- Job: carries the plug of a DN100 control valve and moves it through 38 mm of lift.
- Datum: the face inside the plug's hollow on which a 6 mm lock nut bears; heights upward, valve shut.
- Plug: tapped M12 × 1.5 from 0 to 31 mm, then a plain 12.1 mm socket to 49 mm.
- Guide bush: bore 16.1 mm, from 118 to 159 mm.
- Packing for a 16 mm stem: from 159 to 181 mm.
- Coupling: tapped M16 × 1.5, from 244 to 279 mm. The next stem begins at 290 mm.
- Loads: 3.8 kN push at the seat; if the plug seizes, 36.5 kN pull (shut) or 21.7 kN push (open).
- Surroundings: water or air inside, weather outside.
- 200 a year.

The packing needs a smooth 16 mm land and the plug a 12 mm thread, so the stem is stepped. It is turned from cold-drawn and ground 316 bar, which resists water and weather.

The step lies at about 100 mm, well below the bush. After 38 mm of lift some 19 mm of the full diameter is still guided. The lower end stands 9 mm out of the plug, enough for the 6 mm lock nut. The top ends at 276 mm, 14 mm short of the next stem, so the coupling can be set up or down.

The M12 thread is the weakest section: 36,500 N / 88 mm² = 415 MPa. A seized plug at full air pressure would therefore stretch the stem, though not break it, if the bar were annealed: such 316 yields at about 205 MPa, half of what is needed. The bar is therefore ordered cold-drawn, with a 0.2% proof strength of at least 500 MPa, 1.2 times that stress. In normal work 3.8 kN gives 43 MPa. Chamfers of 1 mm lead the stem through bush and packing.

The model, in FreeCAD:

```python
"""Valve stem, of cold-drawn 316 bar with a 0.2% proof strength of at least 500 MPa.

The origin is its lower end, 9 mm below the brief's datum.
WEB_TOP, STEM_TOP and the names that end in _Z are heights above the valve's foot.
"""

import FreeCAD as App
import Part
from FreeCAD import Vector

EDGE = 1  # usual chamfer
WEB_TOP = 146
GASKET_T = 1.4
SEAT_T = 11
SEAT_RECESS = 3
SEAT_Z = WEB_TOP + GASKET_T
CAGE_Z = SEAT_Z + SEAT_T - SEAT_RECESS
PLUG_NOSE = 6
PLUG_Z = CAGE_Z - PLUG_NOSE
PLUG_HOLLOW_H = 57
STEM_D = 16
STEM_NECK_D = 12
STEM_TOP = 482
STEM_STEP_Z = 306  # the full diameter runs on under the bush, so that 19 of it are still guided at full lift
STEM_TIP = 9
STEM_Z = PLUG_Z + PLUG_HOLLOW_H - STEM_TIP

step, top = STEM_STEP_Z - STEM_Z, STEM_TOP - STEM_Z

neck = Part.makeCylinder(STEM_NECK_D / 2, step)
neck = neck.makeChamfer(EDGE, [e for e in neck.Edges if e.BoundBox.ZMax < EDGE])

stem = Part.makeCylinder(STEM_D / 2, top - step, Vector(0, 0, step))
stem = stem.makeChamfer(EDGE, [e for e in stem.Edges if e.isClosed()])

result = neck.fuse(stem).removeSplitter()
Part.show(result)
```
